Four pipe fittings must meet in one piece beside a vacuum chamber: the chamber's stub, a gauge above, a pump hose below and a vent valve on the far side. All axes lie in one upright plane, at right angles through one point.

Datum is the chamber wall. The stub's tip is 41 mm out from it, and the gauge's upright axis must be 59 mm out so that the dial clears the lid. Every fitting has a male R1/2 taper end to ISO 7-1, 16 mm long. Wrenched tight with sealant, it enters 12 mm.

The taper wedges each port open when tightened. Inside is down to 10 mbar, with traces of resin vapour. Venting air needs at least 12 mm clear diameter between any two ports. 200 a year are needed.

With 12 mm of the stub inside, the port face lies 29 mm from the wall, so each arm is 30 mm from the centre. I make all four alike, which lets one set of tools finish every port.

Milling this from solid wastes most of the block, and forging dies need thousands a year. I have it investment cast in brass CC754S with cored passages, then face, drill, countersink and tap it, and nickel plate it.

The run is 28 mm in diameter and the upright 27 mm. That small difference gives the casting a clean blend, rounded 1 mm. Over the threads the wall is at least 3 mm. A 32 mm bead, 5 mm wide, surrounds each mouth, where the taper tries to split it.

The threaded holes are 18 mm deep, 6 mm beyond a tight fitting's tip. Mouths are countersunk to 23 mm. The 19 mm passages are wider than the way asked for.

The part in build123d (millimetres):

```python
"""Cross. The origin is where its axes meet; the chamber wall is at X = 59, and Z is up."""

from build123d import *

PIPE_D = 20.955
PIPE_DRILL = 19
MOUTH_D = 23
EDGE = 0.5
BLEND = 1
ARM, ARM_D, BRANCH_D, BEAD_D, BEAD_W, ARM_THREAD = 30, 28, 27, 32, 5, 18  # the upright is 1 under the run, for a cast blend


def half_section(points, plane=Plane.XZ):
    """The sketch of a turned piece, from (radius, length) corners."""
    with BuildSketch(plane) as sketch:
        with BuildLine():
            Polyline(*points, close=True)
        make_face()
    return sketch.sketch


def cross_outside(stock=0):
    """The cross without its passages, with stock on its four faces."""
    with BuildPart() as cross:
        Cylinder(ARM_D / 2, 2 * ARM, rotation=(0, 90, 0))
        Cylinder(BRANCH_D / 2, 2 * ARM)
        fillet(cross.edges(Select.NEW), BLEND)
        with BuildPart(mode=Mode.PRIVATE) as bead:
            revolve(half_section([(0, ARM - BEAD_W), (BEAD_D / 2 - EDGE, ARM - BEAD_W), (BEAD_D / 2, ARM - BEAD_W + EDGE), (BEAD_D / 2, ARM - 1),
                                  (BEAD_D / 2 - 1 - stock, ARM + stock), (0, ARM + stock)]))
        with Locations([Rot(0, 90 * k, 0) for k in range(4)]):
            add(bead.part)
        fillet(cross.edges(Select.NEW).filter_by(lambda e: e.arc_center.length < ARM), BLEND)
    return cross.part


with BuildPart() as cross:
    add(cross_outside())
    with Locations(Plane.XY, Plane.YZ):
        Hole(PIPE_DRILL / 2)
    with Locations([Rot(0, 90 * k, 0) * Pos(0, 0, ARM) for k in range(4)]):
        CounterSinkHole(PIPE_D / 2, MOUTH_D / 2, ARM_THREAD, 90)

result = cross.part
```
